A robot's shoulder reducer, 80 mm across with twelve M3 screws on a 74 mm circle, needs a bracket that seats it at (0, -122, 48.5) from the column's axis and lets its 64 mm hub turn below. The bracket is held from a carriage plate at y = -54 by M4 screws at x = ±35.5, z = 28 and 50, and a 4 mm dowel at (-35.5, 39), and must pass on 110 N m of tilt there. It straddles a fixed strip 50 wide that reaches y = -69, and a fixed cover of radius 72 that comes down to z = 56.5; a fork below fills z < 34 in front of y = -72 and z < 23 behind. A 13.5 mm cable sleeve enters at (35.5, 39) and its two 3.5 mm leads turn upward, a rear sheet needs M3 at (±15, 40) on y = -77, and cover posts stand at (±38, -98); 1,000 a year.

The strip stands between carriage and reducer, so the bracket is a fork: two cheeks, 17 mm wide and 54 mm apart, run forward into a ring round the reducer. It is milled from a 6061 block in two set-ups, with the rear holes drilled in a jig.

The reducer sits 14 mm deep in an 80 mm bore with 4 mm of wall at the front, over a 66 mm opening for the hub.

The cheeks reach down to z = 23 behind the lower fork. Tilt then turns about that edge, 27 mm below the upper screws, which carry about 2 kN each. They should be of class 12.9. In front of the heel the cable's slot hollows one cheek. The other, 17 x 28.5 mm, would see only about 48 MPa even if it bore the whole moment.

Within 73.5 mm of the column's axis the cheeks end at z = 54, so they run under the cover. The cable comes through a short tunnel into a slot that is open at the top.

CAD program (CadQuery, mm):

```python
"""Shoulder bracket."""

import cadquery as cq

SIDES = (1, -1)
PITCH = {3: 0.5, 4: 0.7}
CLEARANCE = {3: 3.4}
PRESS = 0.02
LEAD_IN, SEAM_GAP = 0.5, 0.2  # chamfer of seats; between pieces that meet but don't bear on each other
SHOULDER_Y = -122
LOWEST, STROKE = 122, 240  # lowest height of this program's z = 0 over the bench; the lift's travel
UPPER_R = 72
UPPER_FROM = 428
PASSING_GAP = 3
RAIL_SEAT = -22
BLOCK_H = 24
BUFFER_L = 15
OVERRUN, BUFFER_SQUEEZE = 2, BUFFER_L / 2  # past the stroke until they touch; how much further all else stays clear
SLED_BACK = RAIL_SEAT - BLOCK_H
SLED_T = 8
SLED_FRONT = SLED_BACK - SLED_T
CHEEK_IN, CHEEK_OUT, RISER_BACK = 27, 44, -72
CHEEK_X = (CHEEK_IN + CHEEK_OUT) / 2
BRACKET_FROM, BRACKET_TO, SHOULDER_SEAT = 34, 62.5, 48.5
HEEL_FROM = 23  # the cheeks reach down behind the front of the fork below, here called the riser
CHEEK_TOP, CHEEK_RELIEF_R = UPPER_FROM - LOWEST - STROKE - OVERRUN - BUFFER_SQUEEZE - 2.5, UPPER_R + 1.5  # where they run under the upper cover
CHEEK_SCREW_Z = (28, 50)
CHEEK_HOLE_Z = 39
PLUG_WAY_D, PLUG_WAY_W = 13.5, 11.5  # a hole and a slot that pass the bus cable's plug
BACK_PLATE_T = 2
BACK_PLATE_SCREWS = [(x * 15, 40) for x in SIDES]
BRIDGE_Y = -UPPER_R - PASSING_GAP - BACK_PLATE_T
COVER_POSTS = [(x * 38, -98) for x in SIDES]

REDUCER_D, BOLT_CIRCLE, BOLTS = 80, 74, 12
SPLINE_D = 60  # circular spline's diameter


def turned(*profile):
    """A solid of revolution about z from corners (diameter, z)."""
    return (
        cq.Workplane("XZ")
        .polyline([(d / 2, z) for d, z in profile])
        .close()
        .revolve(360, (0, 0, 0), (0, 1, 0))
        .val()
    )


def seat(d, depth):
    """A bored pocket with a lead-in."""
    return turned((0, 0), (d + 2 * LEAD_IN, 0), (d, LEAD_IN), (d, depth), (0, depth))


def tapped(m, depth):
    core = m - PITCH[m]
    drilled = depth + 3 * PITCH[m]
    return turned((0, 0), (m, 0), (m, depth), (core, depth), (core, drilled), (0, drilled + 0.3 * core))


def blind(d, depth, tip):
    return turned((0, 0), (d, 0), (d, depth), (0, tip))


def place(cutter, places):
    """This cutter at each place, pointing along the workplane's normal."""
    return places.eachpoint(lambda at: cutter.moved(at), True)


CHEEK_SCREWS = [(x * CHEEK_X, z) for x in SIDES for z in CHEEK_SCREW_Z]
CABLE_WELL, HEEL_END = (-64, -94, 35.5), RISER_BACK + SEAM_GAP  # from, to, floor
TUNNEL_L = SLED_FRONT - CABLE_WELL[0] + 3
start, end, floor = CABLE_WELL

# The fork reaches round the front strip with two cheeks and runs on round the shoulder's axis
body = (
    cq.Workplane("XY", origin=(0, 0, HEEL_FROM))
    .moveTo(CHEEK_OUT, SLED_FRONT)
    .lineTo(CHEEK_OUT, SHOULDER_Y)
    .threePointArc((0, SHOULDER_Y - CHEEK_OUT), (-CHEEK_OUT, SHOULDER_Y))
    .lineTo(-CHEEK_OUT, SLED_FRONT)
    .close()
    .extrude(BRACKET_TO - HEEL_FROM)
)
gap = (
    cq.Workplane("XY", origin=(0, SLED_FRONT, HEEL_FROM))
    .rect(2 * CHEEK_IN, 2 * (SLED_FRONT - BRIDGE_Y))
    .extrude(BRACKET_TO - HEEL_FROM)
    .edges("|Z")
    .fillet(6.5)
)
under = cq.Workplane("XY", origin=(0, HEEL_END - 3 * CHEEK_OUT, 0)).box(
    3 * CHEEK_OUT, 3 * CHEEK_OUT, BRACKET_FROM, centered=(True, False, False)
)
relief = cq.Workplane("XY", origin=(0, 0, CHEEK_TOP)).circle(CHEEK_RELIEF_R).extrude(BRACKET_TO - CHEEK_TOP)
well = (
    cq.Workplane("XY", origin=(CHEEK_X, (start + end) / 2, floor))
    .slot2D(start - end, PLUG_WAY_W, 90)
    .extrude(BRACKET_TO - floor)
)
body = body.cut(gap).cut(under).cut(relief).cut(well)

# reducer, hub way and bolts
seat_top = cq.Workplane(cq.Plane((0, SHOULDER_Y, BRACKET_TO), (1, 0, 0), (0, 0, -1)))
seat_floor = cq.Workplane(cq.Plane((0, SHOULDER_Y, SHOULDER_SEAT), (1, 0, 0), (0, 0, -1)))
body = (
    body.cut(place(seat(REDUCER_D, BRACKET_TO - SHOULDER_SEAT), seat_top.pushPoints([(0, 0)])))
    .cut(place(seat(SPLINE_D + 6, SHOULDER_SEAT - BRACKET_FROM), seat_floor.pushPoints([(0, 0)])))
    .cut(place(tapped(3, 10), seat_floor.polarArray(BOLT_CIRCLE / 2, 0, 360, BOLTS)))
)

# posts
posts = cq.Workplane("XY", origin=(0, 0, BRACKET_FROM)).pushPoints(COVER_POSTS)
body = body.cut(posts.circle(CLEARANCE[3] / 2).extrude(BRACKET_TO - BRACKET_FROM))
body = body.cut(posts.circle(6 / 2).extrude(3.5))

# cheeks, cheek at the well, dowel and cable
back = cq.Workplane("XZ", origin=(0, SLED_FRONT, 0))
dowel_d = 4 - PRESS
body = (
    body.cut(place(tapped(4, 10), back.pushPoints(CHEEK_SCREWS[:1] + CHEEK_SCREWS[2:])))
    .cut(back.pushPoints(CHEEK_SCREWS[1:2]).circle(4 / 2).extrude(SLED_FRONT - start + 0.5))
    .cut(place(blind(dowel_d, 7, 8 + 0.3 * dowel_d), back.pushPoints([(-CHEEK_X, CHEEK_HOLE_Z)])))
    .cut(
        place(
            blind(PLUG_WAY_D, TUNNEL_L, TUNNEL_L + 0.3 * PLUG_WAY_D),
            back.pushPoints([(CHEEK_X, CHEEK_HOLE_Z)]),
        )
    )
)

# back plate
bridge = cq.Workplane("XZ", origin=(0, BRIDGE_Y, 0))
result = body.cut(place(tapped(3, 5.5), bridge.pushPoints(BACK_PLATE_SCREWS)))
```
